This is the body of a clamp that slides down two posts and presses paper flat. The posts are 4 mm thick and 80 mm apart; their tops bend 45° to one side at an 8 mm radius, and the body must pass over them.

It houses two spring rods, 2 mm thick and 128 mm long, one on each side of the posts. Off the posts, a loose rod's end can swing 7.2 mm from the centre line and must not escape. The rods must also stay apart then, so that the posts can enter.

A slider, 18 × 13 mm and 3.6 mm deep, squeezes the rods. Its 12 × 6 mm knob stands out on top and travels from mid-length to 18 mm along. The rods must grip within 4.5 mm of the paper.

Room: 150 × 28 mm. Bare hands, no rust; 1,000,000 a year.

A shallow tray of folded sheet can hold the rods and slider without a single fastener. I stamp it from 0.6 mm DC01 in a progressive die and nickel plate it. It measures 130 × 16 × 5.7 mm: the tray is 5.1 mm high, and the ribs on its top add 0.6 mm.

Lips along the sides are folded under once the rods and slider are in. The rods' centre lines then lie 1.75 mm above the paper. The end walls are 15 mm wide, so they reach 7.5 mm from the centre line and stop a rod that swings 7.2 mm.

The post holes are 5 × 6.8 mm, longer across the bar, the way the posts bend. Two lanced lugs, 2 mm wide, keep the loose rods apart.

The knob's slot is 30 mm long, so its ends stop the 12 mm knob after exactly 18 mm. A short rib is embossed at each end of the top.

CAD program (FreeCAD, mm):

```python
"""Compressor bar. The top lies on z = 0, and the flanges hang below it. The lips are folded once the button and rods are in."""

import math

import FreeCAD as App
import Part
from FreeCAD import Vector

PITCH = 80  # ISO 838: 6 mm holes, 80 apart, 12 from the paper's edge
BAR_L, BAR_W, BAR_H, BAR_T = 130, 16, 5.1, 0.6
FLANGE_L, BAR_END_W, BAR_BEND = 98, 15, 0.6  # the end walls stop a released rod, however far it swings off the posts
LIP_L, LIP_GAP = 68, 3  # folded under the rods and the button
EYE_L, EYE_W = 5, 6.8
BAR_RIB_X, BAR_RIB_L, BAR_RIB_W, BAR_RIB_H = 54, 14, 2, 0.6
LUG_X, LUG_W, LUG_L = 31, 2, 3.6  # keep the rods apart for the posts' tips, and clear them as they bow onto the posts
KNOB_L = 12
KNOB_W = 6
THROW = 18
BUTTON_PLAY = 0.2
BAR_EDGE, BAR_END = BAR_W / 2 - BAR_T - BAR_BEND, BAR_L / 2 - BAR_T - BAR_BEND
END_WALL, SIDE_WALL = BAR_H - BAR_T - BAR_BEND, BAR_H - 2 * (BAR_T + BAR_BEND)
LIP_W = BAR_EDGE - LIP_GAP / 2

ORIGIN = Vector(0, 0, 0)
X_AXIS = Vector(1, 0, 0)
Z_AXIS = Vector(0, 0, 1)


def centred_box(length, width, height, x, z=0):
    """A box centred on (x, 0) that stands on z."""
    return Part.makeBox(length, width, height, Vector(x - length / 2, -width / 2, z))


def rounded_opening(length, width, x):
    """The cutter for an opening in the sheet, with rounded corners."""
    box = centred_box(length, width, BAR_T, x)
    return box.makeFillet(0.5, [e for e in box.Edges if e.BoundBox.ZLength > BAR_T / 2])


def emboss(sheet, length, width, height, thickness, x, y):
    """Raises a round-ended flat top, with walls at 45 degrees, from a sheet that lies on z = 0."""
    reach = (length - width) / 2
    top, bottom = width / 2, width / 2 + height
    profile = Part.makePolygon([
        Vector(-reach, -bottom, 0),
        Vector(-reach, bottom, 0),
        Vector(-reach, top, height),
        Vector(-reach, -top, height),
        Vector(-reach, -bottom, 0),
    ])
    middle = Part.Face(profile).extrude(Vector(2 * reach, 0, 0))
    end = Part.makeCone(bottom, top, height, ORIGIN, Z_AXIS, 180)
    right = end.rotated(ORIGIN, Z_AXIS, -90).translated(Vector(reach, 0, 0))
    left = end.rotated(ORIGIN, Z_AXIS, 90).translated(Vector(-reach, 0, 0))
    form = middle.multiFuse([right, left]).removeSplitter().translated(Vector(x, y, 0))
    return sheet.fuse(form.translated(Vector(0, 0, thickness))).cut(form)


def bar_flange(width, length):
    """A square bend of the bar about the x axis, from above it round toward +y, and the wall beyond it."""
    inner, outer = BAR_BEND, BAR_BEND + BAR_T
    mid = math.sqrt(0.5)

    def point(y, z):
        return Vector(-width / 2, y, z)

    profile = Part.Wire([
        Part.Arc(point(0, outer), point(outer * mid, outer * mid), point(outer, 0)).toShape(),
        Part.LineSegment(point(outer, 0), point(outer, -length)).toShape(),
        Part.LineSegment(point(outer, -length), point(inner, -length)).toShape(),
        Part.LineSegment(point(inner, -length), point(inner, 0)).toShape(),
        Part.Arc(point(inner, 0), point(inner * mid, inner * mid), point(0, inner)).toShape(),
        Part.LineSegment(point(0, inner), point(0, outer)).toShape(),
    ])
    flange = Part.Face(profile).extrude(Vector(width, 0, 0))
    corners = [
        e for e in flange.Edges
        if e.BoundBox.ZMax < -length + 0.01 and e.BoundBox.XLength < 0.01
    ]
    return flange.makeFillet(1, corners)


lips = True

half = [
    (FLANGE_L / 2, BAR_EDGE),
    (BAR_END, BAR_END_W / 2),
    (BAR_END, -BAR_END_W / 2),
    (FLANGE_L / 2, -BAR_EDGE),
]
outline = [Vector(x, y, 0) for x, y in half + [(-x, y) for x, y in half[::-1]]]
eyes = [rounded_opening(EYE_L, EYE_W, side * PITCH / 2) for side in (-1, 1)]
button_slot = rounded_opening(KNOB_L + THROW, KNOB_W + 2 * BUTTON_PLAY, THROW / 2)
bar = Part.Face(Part.makePolygon(outline + outline[:1])).extrude(Vector(0, 0, BAR_T))
for opening in eyes + [button_slot]:
    bar = bar.cut(opening)

for side in (-1, 1):
    bar = emboss(bar, BAR_RIB_L, BAR_RIB_W, BAR_RIB_H, BAR_T, side * BAR_RIB_X, 0)
    # a lug, turned down from its opening in the sheet
    opening = centred_box(LUG_L, LUG_W, BAR_T, side * (LUG_X - LUG_L / 2))
    lug = centred_box(BAR_T, LUG_W, LUG_L + BAR_T / 2, side * LUG_X, BAR_T / 2 - LUG_L)
    bar = bar.cut(opening).fuse(lug)

end_flange = bar_flange(BAR_END_W, END_WALL).translated(Vector(0, BAR_END, -BAR_BEND))
side_flange = bar_flange(FLANGE_L, SIDE_WALL)
if lips:
    lip = bar_flange(LIP_L, LIP_W).rotated(ORIGIN, X_AXIS, -90)
    side_flange = side_flange.fuse(lip.translated(Vector(0, 0, -SIDE_WALL)))
side_flange = side_flange.translated(Vector(0, BAR_EDGE, -BAR_BEND))

for turn in (0, 180):
    bar = bar.fuse(end_flange.rotated(ORIGIN, Z_AXIS, 90 + turn))
    bar = bar.fuse(side_flange.rotated(ORIGIN, Z_AXIS, turn))

result = bar.removeSplitter()
Part.show(result)
```
